In a three-axis camera gimbal, the roll motor turns an arm that holds the pitch motor and, through it, the camera. That arm is the part wanted. Datum: the crossing of the roll and pitch axes.

- Roll motor: output face 72 mm aft, square to the roll axis; four M2.5 threads on a 22 mm circle; a hub 12 mm across.
- Pitch motor: fixed face 44 mm to the right, square to the pitch axis; four M2.5 threads on a 30 mm circle; a 19 mm centring boss; a 2.5 mm cable sleeve 13 mm aft of its axis.
- The camera sweeps a 64 mm radius about the pitch axis.
- A 2 mm cable leaves the roll motor's hollow shaft and must be tied down along the arm.
- Camera, pitch motor and arm weigh 0.51 kg. A hard landing at 19 g makes that 95 N, downward, near the datum, with the camera level.
- Outdoors, 100 a year.

Two faces at right angles call for an L. Milled from a block, most of the metal would become chips, so I cut it from 4 mm sheet and bend it once. 5052-H32 takes the 6 mm inside radius; 6061-T6 could crack there.

The strip is 18 mm wide and stands on edge against the load. At 95 N the leg behind the camera is twisted with 95 × 70 mm = 6.7 N·m, about 80 MPa in shear. The side leg is bent by as much, which gives 31 MPa, and twisted with 95 × 46 mm = 4.4 N·m, about 53 MPa. The alloy bears both.

The rear leg's inner face is 68 mm from the pitch axis, 4 mm outside the camera's sweep. The cable lies flat on the plain strip there, under a tie.

The ends widen to discs of 29 and 37 mm for the two screw circles. Holes of 12.3 and 19.3 mm locate on the hub and the boss, and a 3 mm hole passes the cable sleeve.

The part in build123d (millimetres):

```python
"""Roll link."""

import math
from build123d import *

THREAD = {2.5: (0.45, 2.05, 2.9), 3: (0.5, 2.5, 3.4), 4: (0.7, 3.3, 4.5), 5: (0.8, 4.2, 5.5)}
M25_CLEAR, M3_CLEAR, M4_CLEAR = (THREAD[d][2] for d in (2.5, 3, 4))
GM_L = 24
GM_FIXED_CIRCLE = 30
GM_OUT_CIRCLE = 22
GM_PILOT = (19, 2)
GM_HUB = (12, 3)
GM_LEAD_HOLE = (13, 2.5)
PILOT_HOLE, HUB_HOLE, BRANCH_HOLE = GM_PILOT[0] + 0.3, GM_HUB[0] + 0.3, 3  # for the pitch motor's boss, the roll motor's hub and the cable sleeve
LINK_T, LINK_W, LINK_R = 4, 18, 6
ROLL_BACK = 96
CASE_W = 66
SIDE_PLATE = (58, 44, 2)
TRIM_X = 15  # the camera sits so far left of the roll axis that it balances the pitch motor
PITCH_FACE = CASE_W / 2 + SIDE_PLATE[2] + GM_L - TRIM_X  # the pitch motor's fixed face, from the roll axis


def at(origin, z_dir=(0, 0, 1), x_dir=None):
    """A place whose z axis points along z_dir."""
    return Plane(origin, x_dir or ((0, 1, 0) if abs(z_dir[0]) > 0.5 else (1, 0, 0)), z_dir).location


def polar(radius, count, start=0):
    return [(radius * math.cos(a), radius * math.sin(a)) for a in (math.radians(start + 360 * k / count) for k in range(count))]


RIGHT = (-1, 0, 0)
AFT = (0, 1, 0)


def outline(points, plane=Plane.XY, radius=0):
    """A polygon on a plane, its corners rounded."""
    with BuildSketch(plane) as sketch:
        with BuildLine():
            Polyline(*points, close=True)
        make_face()
        if radius:
            fillet(sketch.vertices(), radius)
    return sketch.sketch


def rod(place, d, length):
    """A cylinder that starts at a place and runs along its z."""
    return Solid.make_cylinder(d / 2, length).moved(place)


def link_strip(plane, path):
    """A strip of sheet bent along a path, which is its inner face; the bends turn right."""
    ways = [(Vector(b) - Vector(a)).normalized() for a, b in zip(path, path[1:])]
    normals = [Vector(-way.Y, way.X) for way in ways]
    mitres = [normals[0], *((a + b) / (1 + a.dot(b)) for a, b in zip(normals, normals[1:])), normals[-1]]
    outer = [tuple(Vector(p) + m * LINK_T)[:2] for p, m in zip(path, mitres)]
    with BuildSketch() as side:
        add(outline([*path, *reversed(outer)]))
        for corners, radius in ((path[1:-1], LINK_R), (outer[1:-1], LINK_R + LINK_T)):
            fillet([side.vertices().sort_by_distance(p)[0] for p in corners], radius)
    return plane * side.sketch


ROLL_PATH = [(-PITCH_FACE, 0), (-PITCH_FACE, ROLL_BACK - GM_L - LINK_T), (0, ROLL_BACK - GM_L - LINK_T)]
ROLL_ENDS = [at((*ROLL_PATH[-1], 0), AFT), at((-PITCH_FACE, 0, 0), RIGHT, AFT)]
LINK_DISCS = [(circle, middle, [*((M25_CLEAR, x, y) for x, y in polar(circle / 2, 4, 45)), *more])
              for circle, middle, more in ((GM_OUT_CIRCLE, HUB_HOLE, []), (GM_FIXED_CIRCLE, PILOT_HOLE, [(BRANCH_HOLE, GM_LEAD_HOLE[0], 0)]))]
plane = Plane.XY
path = ROLL_PATH
ends = ROLL_ENDS

with BuildPart() as arm:
    extrude(link_strip(plane, path), LINK_W / 2, both=True)
    for place, (circle, middle, holes) in zip(ends, LINK_DISCS):
        add(rod(place, circle + 7, LINK_T))
        add([rod(place, middle, LINK_T), *(rod(place * Pos(x, y), d, LINK_T) for d, x, y in holes)], mode=Mode.SUBTRACT)

result = arm.part
```
